Design the end fitting that joins a spring balancer's pull rod to a robot's lower arm. It pulls with 17.5 to 28 kN, always in tension, and swings about its pin with every stroke. Side load is slight.

From the pin's axis and the fitting's middle plane:

- A sealed spherical roller bearing, 35 × 72 × 28 mm, sits centrally and must be held both ways along the pin.
- The rod is 40 mm thick. Its end face lies 50 mm from the pin's axis and has an M24x2 thread, 42 deep.
- The arm's two bosses stand 22 mm either side of the middle plane.
- On one side a fixed ring, 64 mm across, lies between 16 and 19 mm from the middle plane. The fitting swings round it without touching.

The bearing must be replaceable in the plant. We make 400 a year.

The weakest place is the shank, so I start there. Behind the M24x2 thread a relief of 21 mm leaves 346 mm², and 28 kN makes 81 MPa. The load varies with every stroke, so I use 42CrMo4 as sold, which needs no later heat treatment. The shank is 38 long and is screwed home on a shoulder 50 mm from the pin's axis.

The ring is 92 outside, 10 mm of wall round the bearing, and 36 thick. That leaves 4 mm to each boss. Straight flanks run from the ring to a neck about 37 wide at the shoulder.

The bearing goes in from one side against a shoulder 4 mm thick, and a circlip in a 75 mm groove keeps it there, so a fitter can change it. The shoulder's bore is 65, which clears the fixed ring by 0.5 all round. The outline is milled and the seat fine-bored; the shank is turned and threaded last.

The part in CadQuery (millimetres):

```python
"""Rod eye. The pin's axis is z, the middle plane is z = 0, and the shank runs along +x.
It is screwed home on its shoulder, and then turned together with the rod until its bore lies in line with the arm's pin."""

import math
import cadquery as cq

PITCH = {24: 2}
LEAD_IN = 0.8
SNUG = 0.02
EYE_BEARING = (35, 72, 28)
EYE_REACH = 50
EYE, EYE_NECK, EYE_RELIEF = (92, 36), (60, 10, 26), (21, 4)  # outside and width; the neck's place, radius and width before it is turned; the relief of the shank's thread
EYE_SEAT = [(EYE_BEARING[1] - SNUG, (EYE[1] + EYE_BEARING[2]) / 2), (65, EYE[1])]
CIRCLIP = (65, 75, 2.5)
CIRCLIP_GROOVE = 2.65
EYE_THREAD = (24, 38)  # size and length

# The ring, and along +x the neck from which its shank is turned
ring = EYE[0] / 2
x, neck, width = EYE_NECK
y = width / 2 + neck
angle = math.atan2(y, x) + math.acos((ring + neck) / math.hypot(x, y))
flank = (ring * math.cos(angle), ring * math.sin(angle))
shoulder = (ring - EYE_REACH * math.cos(angle)) / math.sin(angle)

eye = (
    cq.Workplane("XY")
    .moveTo(EYE_REACH, -shoulder)
    .lineTo(EYE_REACH, shoulder)
    .lineTo(*flank)
    .threePointArc((-ring, 0), (flank[0], -flank[1]))
    .close()
    .extrude(EYE[1] / 2, both=True)
)

# The bearing's stepped seat, with a lead-in at its mouth
(seat, depth), (bore, _) = EYE_SEAT
eye = (
    eye.faces(">Z")
    .workplane(origin=(0, 0, 0))
    .cboreHole(bore, seat, depth)
    .faces(">Z")
    .edges(cq.selectors.RadiusNthSelector(0))
    .chamfer(LEAD_IN)
)

groove = (
    cq.Workplane("XY")
    .workplane(offset=EYE_BEARING[2] / 2)
    .circle(CIRCLIP[1] / 2)
    .circle(CIRCLIP[0] / 2)
    .extrude(CIRCLIP_GROOVE)
)

r, (relief, width), end, lead = EYE_THREAD[0] / 2, EYE_RELIEF, EYE_REACH + EYE_THREAD[1], PITCH[EYE_THREAD[0]]
shank = (
    cq.Workplane("XY")
    .polyline([
        (EYE_REACH, 0),
        (EYE_REACH, relief / 2),
        (EYE_REACH + width, relief / 2),
        (EYE_REACH + width, r),
        (end - lead, r),
        (end, r - lead),
        (end, 0),
    ])
    .close()
    .revolve(360, (0, 0, 0), (1, 0, 0))
)

result = eye.cut(groove).union(shank)
```
